Please draw the second shaft's gear for a robot's wheel drive: it takes the motor pinion's turn and hands it on, slower. It spins on a fixed steel pin of 2 mm.

Heights are from the gearbox floor. Round the pin, the gear has room from 0.15 to 5.95 mm. In the floor is a ring groove, 2 mm wide and 0.5 deep, at 4.5 mm radius.

Input: 12 teeth, module 0.5, shift +0.3, from 0.2 to 4.4 mm high, 12.75 mm away; reduce by 3.25. Output: a wheel of 42 teeth, module 0.5, shift -0.3, from 3.1 to 5.6 mm, 14 mm away on the opposite side; reduce by 3. All teeth are 20 degrees. It runs at 1,500 rpm in grease, and passes 0.043 N m when stalled. 120,000 a year.

The ratios fix the teeth: 12 x 3.25 = 39 on the wheel and 42 / 3 = 14 on the pinion. Wheel and pinion are one moulding, so no joint has to carry the torque. The shifts are -0.3 and +0.3, opposite to their mates, which keeps both centre distances.

The wheel is 2.5 mm thick and ends at 2.8 mm, because the output wheel passes over it at 3.1. The pinion goes on to 5.75 mm. In all the gear is 5.45 mm long in a room of 5.8, so it has 0.35 mm of end play.

At stall the pinion's tooth takes 0.043 / 0.0035 = 12 N, or about 30 MPa. That is acceptable for acetal as a rare peak, and acetal runs well on a steel pin; the bore has 0.15 mm of play. The gate is on the wheel's lower face, over the ring groove, where its mark can't rub.

CAD program (CadQuery, mm):

```python
"""First gear. z = 0 is the underside of the gearbox floor, 2 mm below the face that the brief measures from."""

import math
import cadquery as cq


def polar(r, angle):
    return r * math.cos(math.radians(angle)), r * math.sin(math.radians(angle))


WHEEL_STAGES = [(0.5, 12, 39), (0.5, 14, 42), (0.7, 13, 34), (0.8, 13, 31)]  # module, pinion, wheel
GEAR_FACES = [(2.3, 4.8), (5.1, 7.6), (7.9, 10.9), (11.2, 16.2)]  # bottom and top of each wheel, from z = 0
SHIFT = 0.3
BACKLASH = 0.08
GEAR_PIN = 2


def gear(module, teeth, shift, z0, z1, turn=0):
    """Involute teeth of 20 degrees. One tooth points along turn."""
    pressure, pitch = math.radians(20), module * teeth / 2
    base, tip, root = pitch * math.cos(pressure), pitch + module * (1 + shift), pitch - module * (1.25 - shift)

    def flank(r, middle, side):
        roll = math.acos(min(base / r, 1))
        half = (math.pi / 2 + 2 * shift * math.tan(pressure) - BACKLASH) / teeth + math.tan(pressure) - pressure - math.tan(roll) + roll
        return polar(r, middle + side * math.degrees(half))

    foot = base if base > root + 0.05 else root
    knee = (2 * foot + tip) / 3
    outline = cq.Workplane("XY", origin=(0, 0, z0)).moveTo(*flank(root, turn, -1))
    for k in range(teeth):
        middle = turn + k * 360 / teeth
        if k > 0:
            outline = outline.lineTo(*flank(root, middle, -1))
        if foot > root:
            outline = outline.lineTo(*flank(foot, middle, -1))
        outline = (
            outline.threePointArc(flank(knee, middle, -1), flank(tip, middle, -1))
            .lineTo(*flank(tip, middle, 1))
            .threePointArc(flank(knee, middle, 1), flank(foot, middle, 1))
        )
        if foot > root:
            outline = outline.lineTo(*flank(root, middle, 1))
    return outline.close().extrude(z1 - z0)


def pinion(stage, z0, z1):
    return gear(stage[0], stage[1], SHIFT, z0, z1)


def wheel(stage, z0, z1):
    """The large gear of a stage, with a gap toward its pinion at -x."""
    return gear(stage[0], stage[2], -SHIFT, z0, z1, 180 + 180 / stage[2])


k = 0

result = (
    wheel(WHEEL_STAGES[k], *GEAR_FACES[k])
    .union(pinion(WHEEL_STAGES[k + 1], GEAR_FACES[k][1], GEAR_FACES[k + 1][1] + 0.15))
    .faces(">Z")
    .workplane(origin=(0, 0, 0))
    .hole(GEAR_PIN + 0.15)
)
```
